Each end cap of a titanium pressure housing, 142 mm in diameter, is held to its tube by a ring in two equal halves; design the half. At the joint, cap and tube each have a rim 7.5 mm wide. Behind each rim is a groove 4 mm deep that ends 16 mm from the joint, and the rim's flank in it slopes by 15 degrees. Two titanium M8 x 35 bolts draw the halves together. At depth the sea presses the cap on; the ring has to hold when the 30 kg unit is lifted by its upper cap at 2 g, 600 N. It lies bare in seawater for a year at a time. Sixteen halves a year are needed.

With titanium on both sides, the clamp is titanium too, so nothing corrodes. Grade 2 is enough for 600 N.

The channel has the rims' 15 degree flanks. As the bolts close the halves, the flanks wedge cap and tube together, and the rims' outer faces stay free by 0.3 mm. The lips reach to a radius of 67.5 mm, half a millimetre short of the grooves' floor. At 30 mm high the clamp stays 1 mm clear of each groove's far wall.

Each half stops 1 mm short of the parting, which leaves 2 mm between the pair. Ears 16 mm thick take the bolts 93 mm from the axis. One ear is drilled 9 mm and the other tapped M8, so two identical halves fit each other when one is turned round, with no nuts to hold. The ears run into the ring with a 5.5 mm radius. The body is milled from plate, then the channel is turned.

The part in build123d (millimetres):

```python
"""Split clamp."""

import math
from collections import namedtuple
from build123d import *

Bore = namedtuple("Bore", "at way d depth thread sink reamed", defaults=(0, 0, False))  # tapped for the length `thread`, countersunk to `sink`
Housing = namedtuple("Housing", "outer bore length flange")
Y = Vector(0, 1, 0)
SIDES = (1, -1)


def tan(angle):
    return math.tan(math.radians(angle))


def facing(point, way):
    """A place whose z axis points along way."""
    return Location(Plane(point, z_dir=way))


PORT = 11.11
TAP_DRILL = {2: 1.6, 3: 2.5, 4: 3.3, 5: 4.2, 6: 5, 8: 6.8, 10: 8.5, 12: 10.2, 20: 17.5, PORT: 9.9}
CLEAR = {3: 3.4, 5: 5.5, 6: 6.6, 8: 9, 10: 11}
RELEASE = Housing(142, 104, 520, 28)
BAND_RIM = 7.5
BAND_DEPTH = 4
BAND_TAPER = 15
BAND_H, BAND_R, BAND_LUG, BAND_BOLT, BAND_EAR, BAND_GAP = 30, 80, 104, 93, 16, 1
BAND_HOLES = [Bore((BAND_BOLT, BAND_GAP, 0), Y, CLEAR[8], BAND_EAR + 1), Bore((-BAND_BOLT, BAND_GAP, 0), Y, 8, BAND_EAR + 5, BAND_EAR + 3)]
BAND_IN, BAND_CHANNEL = RELEASE.outer / 2 - BAND_DEPTH + 0.5, RELEASE.outer / 2 + 0.3
CLAMP_FILLET = 5.5


def spin(profile, mode=Mode.ADD):
    """Revolves an outline of (radius, z) about z."""
    with BuildSketch(Plane.XZ) as section:
        Polygon(*profile, align=None)
    revolve(section.sketch, Axis.Z, mode=mode)


def drill(holes):
    """Drills, reams, taps and countersinks."""
    tools = []
    for hole in holes:
        r, core = hole.d / 2, (TAP_DRILL[hole.d] if hole.thread else hole.d) / 2
        mouth = [(hole.sink / 2, 0), (r, hole.sink / 2 - r)] if hole.sink else [(r, 0)]
        thread = [(r, hole.thread), (core, hole.thread)] if hole.thread else []
        with BuildPart(mode=Mode.PRIVATE) as tool:
            spin([(0, -0.5), (mouth[0][0], -0.5), *mouth, *thread, (core, hole.depth), (0, hole.depth + core / tan(59))])
        tools.append(facing(hole.at, hole.way) * tool.part)
    if tools:
        add(tools, mode=Mode.SUBTRACT)


def near(shapes, *points):
    """The vertices or edges nearest to the points."""
    return [shapes.sort_by_distance(Vector(point))[0] for point in points]


def band_channel():
    """The channel of a split clamp, as (radius, z)."""
    upper = [(r, BAND_RIM + (RELEASE.outer / 2 - r) * tan(BAND_TAPER)) for r in (BAND_CHANNEL, BAND_IN - 1)]
    return [(r, -z) for r, z in upper[::-1]] + upper


with BuildPart() as part:
    with BuildSketch(Plane.XY.offset(-BAND_H / 2)) as outline:
        Circle(BAND_R)
        Rectangle(2 * BAND_LUG, 2 * (BAND_GAP + BAND_EAR))
        with Locations((0, BAND_GAP)):
            Rectangle(2 * BAND_LUG, BAND_R, align=(Align.CENTER, Align.MIN), mode=Mode.INTERSECT)
        fillet(near(outline.vertices(), *[(s * BAND_R, BAND_GAP + BAND_EAR) for s in SIDES]), CLAMP_FILLET)
        Circle(BAND_IN, mode=Mode.SUBTRACT)
    extrude(amount=BAND_H)
    spin(band_channel(), Mode.SUBTRACT)
    drill(BAND_HOLES)

result = part.part
```
